This corner fitting of a heatsink, 40,000 a year, keeps a nut captive and carries a 1.5 mm lock wire; measure from the nut's seat on the deck, x outboard, y toward the sink's end. The nut has an 8.1 mm barrel and a 10 mm flange 1 to 2.2 mm up, and must lift 4.2 mm and float 0.3 mm or more, while the wire pivots at x −7.2, z 3.5, with arms at y ±7.4, a stub ending at y −4 and a leg that curves down from y 4 and pulls down 62 N at y 5.8; its arms lean 45° outboard locked and 25° free, and must stay in either position until a finger moves them. The 4.5 mm deck is cut away below the leg from y 0.9 outward, and has 2.15 mm holes at (−7.2, −3.2) and (−2.2, −6.4), counterbored 4 mm wide and 1.2 mm deep underneath, and at (4.9, 4.3), recessed 2.5 mm by a channel 5 mm wide.

Glass-filled polyamide 6, injection moulded, puts bearings, stops and nut cage in one piece. The nut enters a 10.8 mm bore from below. Three lugs at 6.4 mm stop its flange after 4.2 mm, and a shorter finger only guides it.

The wire's stub springs into a 1.7 mm bore. The other journal lies in a cradle open at the top, and a roof 0.2 mm above the wire's bend keeps it from climbing out. Small pips stand 0.25 mm into the arms' path at mid-swing, so the arms must spring over them and stay on either side. A 45° ramp stops the locked arms, and a lug stops the free one.

The cradle overhangs the cut-away deck, so the leg's pull tries to tip the part. Three 2 mm pegs, heat-staked to 3.4 mm heads, hold it. The pull acts 4.9 mm beyond the deck's edge and the nearest peg lies 4.1 mm behind it, so alone that peg would carry about 74 N, or 24 MPa.

CAD program (OpenSCAD, mm):

```openscad
// Right retainer.

$fn = 96;

BASE_T = 4.5;
CHANNEL_H = 2.5;
STAKE_SEAT_H = 1.2;
FLANGE_Z = 1;
FLANGE_T = 1.2;
THREAD_PITCH = 0.7;
NUT_TURNS = 6;  // the loose nut must be free to rise by this many turns of its thread
NUT_LIFT = NUT_TURNS * THREAD_PITCH;
WIRE_D = 1.5;
PIVOT_X = -7.2;
PIVOT_Z = 3.5;
ARM_Y = 7.4;
LEAN = 45;
SWING = 20;
STUB_Y = -4;
DRAFT = 1;
SHUT_OFF = 3;  // lean of the edges of the gaps between tower and fingers, along which the mould's halves shut
INBOARD = -9.2;
OUTBOARD = 7.5;
HALF_W = 6.6;
PLATE_H = 2;
HORN = [[OUTBOARD, 4], [5.3, 5.9], [2.9, 4.2]];
TOWER_H = 7.5;
LEDGE_H = 6;
BORE_D = 10.8;
FINGERS = [[37, 5.9], [-24, TOWER_H]];  // angle and height; the tall one springs aside to let the nut be changed
TOWER_LUGS = [[110, TOWER_H], [-125, TOWER_H]];
LUG_IN = 4.4;
LUG_OUT = 6.5;
LUG_W = 2.6;
LUG_LEAD = 0.4;
LUG_Z = FLANGE_Z + FLANGE_T + NUT_LIFT;
STOP_X = -4;
STOP_Y = 7.7;
NECK = [[STOP_X, -STOP_Y], [2, -STOP_Y]];  // the ring is wider where it leaves the tower
BACK_STOP_Z = 5;  // underside of the stop for the unlocked wire's inner arm
STEP_X = -5.6;
STEP_Y = 5.6;
WELL_W = 1.8;
TROUGH_FROM = -4.2;
TROUGH_TO = -2.2;
WELL_Y = -1.2;  // the leg goes in between roof and cradle
ROOF_Y = 2.9;
ROOF_Z = 4.2;
CRADLE_Y = 4.5;
BEARING_D = 1.7;
SWING_X = -4.4;  // room for the leg
SWING_Y = 0.7;
SWING_H = 3;
PIP_R = 0.6;  // detent between the wire's two positions
PIP_AT = 4.1;
PIP_RISE = 0.25;
PEG_D = 2;  // heat-staked under the base
PEG_LEAD = 0.3;
HEAD_D = 3.4;
HEAD_H = 1;
TOWER_PEGS = [[PIVOT_X, -3.2, STAKE_SEAT_H], [-2.2, -6.4, STAKE_SEAT_H]];
PEGS = concat(TOWER_PEGS, [[4.9, 4.3, CHANNEL_H]]);
RIGHT = 1;
ROOM = 50;  // larger than the part, for trimming
eps = 0.01;

hand = RIGHT;
staked = true;

radius = BORE_D / 2 - LUG_Z * tan(DRAFT / 2);  // of the bore, at the lugs' undersides
pip_y = ARM_Y - WIRE_D / 2 + PIP_RISE - PIP_R;

// A point that lies `reach` from the wire's axis, leaning outboard.
function on_arm(reach, y, lean = LEAN) =
    [PIVOT_X + reach * sin(lean), y, PIVOT_Z + reach * cos(lean)];

// The space beside the wire's arms at that lean, outboard (side 1) or inboard (-1).
module beside_arm(lean, side) {
    translate(on_arm(0, 0))
        rotate([0, lean, 0])
            translate([side * (WIRE_D + ROOM) / 2, 0, 0])
                cube(ROOM, center = true);
}

// A block that narrows upwards from its size at z = 0; `open` prolongs it below.
module drafted_block(size, height, taper, open = 0) {
    low = size + 2 * open * tan(taper) * [1, 1];
    high = size - 2 * height * tan(taper) * [1, 1];
    translate([0, 0, -open])
        linear_extrude(height = height + open, scale = [high[0] / low[0], high[1] / low[1]])
            square(low, center = true);
}

// What is open to the retainer's underside: the nut's room, and the well for the wire's leg with its roof over the journal.
module retainer_hollows() {
    translate([0, 0, -eps])
        cylinder(h = LUG_Z + eps, r1 = BORE_D / 2, r2 = radius);
    for (well = [[WELL_Y, PIVOT_X + WELL_W / 2, ROOF_Z], [SWING_Y, SWING_X, SWING_H]]) {
        back = well[0];
        side = well[1];
        width = side - PIVOT_X + WELL_W / 2;
        length = CRADLE_Y - back;
        translate([side - width / 2, CRADLE_Y - length / 2, 0])
            drafted_block([width, length], well[2], DRAFT / 2, open = eps);
    }
}

// Open to the retainer's top; the stub's bore ends in it.
module wire_trough() {
    translate([PIVOT_X, (TROUGH_FROM + TROUGH_TO) / 2, LEDGE_H])
        mirror([0, 0, 1])
            drafted_block([WELL_W, TROUGH_TO - TROUGH_FROM], LEDGE_H - PLATE_H, DRAFT / 2, open = eps);
}

// Ribs with a ramp, on which the locked wire's arms lie, and the tower between them
module tower() {
    difference() {
        union() {
            translate([INBOARD / 2, 0, 0])
                drafted_block([-INBOARD, 2 * HALF_W], TOWER_H, DRAFT);
            intersection() {
                translate([STOP_X / 2, 0, 0])
                    drafted_block([-STOP_X, 2 * STOP_Y], TOWER_H, DRAFT);
                beside_arm(LEAN, 1);
            }
        }
        rotate([0, -SHUT_OFF, 0])
            translate([ROOM / 2, 0, 0])
                cube(ROOM, center = true);
    }
}

module plate_outline() {
    polygon(concat(NECK, [[OUTBOARD, -HALF_W]], HORN));
}

// Plate: an open ring, once the bore is cut
module plate() {
    hull() {
        linear_extrude(height = eps)
            plate_outline();
        translate([0, 0, PLATE_H - eps])
            linear_extrude(height = eps)
                offset(delta = -PLATE_H * tan(SHUT_OFF))
                    plate_outline();
    }
}

// Unlocked, the inner arm meets this stop and the leg meets the base
module back_stop() {
    intersection() {
        translate([(INBOARD + STOP_X) / 2, (TROUGH_FROM - STOP_Y) / 2, 0])
            drafted_block([STOP_X - INBOARD, STOP_Y + TROUGH_FROM], TOWER_H, DRAFT);
        translate([0, 0, BACK_STOP_Z + ROOM / 2])
            cube(ROOM, center = true);
        beside_arm(LEAN - SWING, -1);
    }
}

// Tower, plate and fingers, before they are hollowed.
module retainer_body() {
    height_over = TOWER_H - LUG_Z;
    difference() {
        union() {
            difference() {
                union() {
                    tower();
                    plate();
                }
                // Steps beside the wire's arms, and a lower ledge for its bearings
                for (y = [-HALF_W, HALF_W])
                    translate([STEP_X + INBOARD / 2, y, TOWER_H / 2])
                        cube([-INBOARD, 2 * (HALF_W - STEP_Y), TOWER_H + 2 * eps], center = true);
                translate([PIVOT_X + WELL_W / 2 + INBOARD, TROUGH_FROM, LEDGE_H])
                    cube([-INBOARD, 2 * HALF_W, TOWER_H]);
                wire_trough();
            }
            back_stop();
        }
        translate([0, 0, LUG_Z - eps])
            cylinder(h = height_over + 2 * eps, r1 = radius, r2 = radius + height_over * tan(DRAFT));
    }
    // Three lugs stand over the nut's flange; the short finger only guides it
    for (lug = concat(FINGERS, TOWER_LUGS))
        rotate([0, 0, lug[0]])
            translate([LUG_OUT * 3 / 4, 0, 0])
                drafted_block([LUG_OUT / 2, LUG_W], lug[1], SHUT_OFF);
}

// Pegs, with their heads or as they are moulded
module peg(seat) {
    translate([0, 0, seat - BASE_T]) {
        translate([0, 0, -eps])
            cylinder(h = BASE_T - seat + 2 * eps, d = PEG_D);
        if (staked) {
            translate([0, 0, -HEAD_H])
                cylinder(h = HEAD_H, d = HEAD_D);
        } else {
            length = HEAD_H * pow(HEAD_D / PEG_D, 2);
            translate([0, 0, -length])
                hull() {
                    cylinder(h = length, d = PEG_D - 2 * PEG_LEAD);
                    translate([0, 0, PEG_LEAD])
                        cylinder(h = length - PEG_LEAD, d = PEG_D);
                }
        }
    }
}

module retainer() {
    difference() {
        retainer_body();
        // The lugs' tips, with a lead-in from above
        translate([0, 0, -eps])
            cylinder(h = TOWER_H + 2 * eps, r = LUG_IN);
        translate([0, 0, TOWER_H - LUG_IN - LUG_LEAD])
            cylinder(h = LUG_IN + LUG_LEAD + eps, r1 = 0, r2 = LUG_IN + LUG_LEAD + eps);
        retainer_hollows();
        // The stub springs into a bore. The journal lies in a cradle, open at the top, and runs on under the well's roof
        translate(on_arm(0, -STEP_Y - eps))
            rotate([-90, 0, 0])
                cylinder(h = STEP_Y + STUB_Y + eps, d = BEARING_D);
        hull()
            for (z = [PIVOT_Z, 2 * LEDGE_H - PIVOT_Z])
                translate([PIVOT_X, ROOF_Y, z])
                    rotate([-90, 0, 0])
                        cylinder(h = STEP_Y - ROOF_Y + eps, d = BEARING_D);
    }
    for (y = [-pip_y, pip_y])
        translate(on_arm(PIP_AT, y, LEAN - SWING / 2))
            sphere(r = PIP_R);
    for (p = PEGS)
        translate([p[0], p[1], 0])
            peg(p[2]);
}

if (hand == RIGHT)
    retainer();
else
    mirror([1, 0, 0])
        retainer();
```
